In a strip washer, an aluminium turntable spins above a bowl. Its drive comes up through a fixed chimney in the bowl's floor, with bearings and a motor below. The part hangs from the turntable, turns with it and keeps rinse water out of the chimney. Heights count from the upper face of the bowl's floor.

- Chimney: 60 mm outside diameter, top at 60 mm.
- Turntable: a spigot of 63.92 mm diameter points down 5 mm from a flat shoulder of 70 mm diameter.
- The shoulder is at 67 mm when the turntable is lowered and at 117 mm when it is raised to exchange strips.
- The part must overlap the chimney in both positions and never touch the chimney or the floor.
- It spins at 2,000 rpm, lowered, and must run true.
- It is wetted by deionised water at 20 to 25 °C.
- Make 30 a year.

The lift's 50 mm stroke sets the length. Raised, the skirt must be longer than 117 - 60 = 57 mm to reach the chimney. Lowered, it must be shorter than 67 mm to miss the floor. At 63 mm it still overlaps the chimney by 6 mm when raised, and hangs 4 mm above the floor when lowered.

The bore is 64 mm throughout. It slides over the 63.92 mm spigot with 0.08 mm of play, which retaining compound fills and seals. The same bore leaves 2 mm all round the chimney, so no step is needed inside. The outside is 70 mm, flush with the shoulder, so there is no ledge to hold water. That makes the wall 3 mm thick.

It is turned and bored from 6061-T6 tube, which keeps the inside and outside concentric for 2,000 rpm. Aluminium adds little mass to the spinning parts and forms no galvanic pair with the turntable in the wet joint. Hard anodising protects it from the water.

CAD program (build123d, mm):

```python
"""Spin skirt. It sheds the rinse water outside the bowl's chimney.

z = 0 is its upper end, on the turntable's shoulder, and z points down."""

from build123d import *

SPIN_SKIRT = (70, 64, 63)


def profile(corners, plane):
    """A closed outline through corners (u, v) or (u, v, radius)."""
    with BuildSketch(plane) as outline:
        Polygon(*[c[:2] for c in corners], align=None)
        for u, v, radius in (c for c in corners if len(c) == 3):
            fillet(outline.vertices().sort_by_distance((u, v, 0))[0], radius)
    return outline.sketch


def turned(corners, mode=Mode.ADD):
    """Corners (diameter, z) or (diameter, z, radius), revolved about Z."""
    revolve(profile([(c[0] / 2, *c[1:]) for c in corners], Plane.XZ), Axis.Z, mode=mode)


def sleeve(outer, bore, z0, z1, mode=Mode.ADD):
    turned([(bore, z0), (outer, z0), (outer, z1), (bore, z1)], mode)


def bush(outer, bore, length):
    with BuildPart() as part:
        sleeve(outer, bore, 0, length)
    return part.part


result = bush(*SPIN_SKIRT)
```
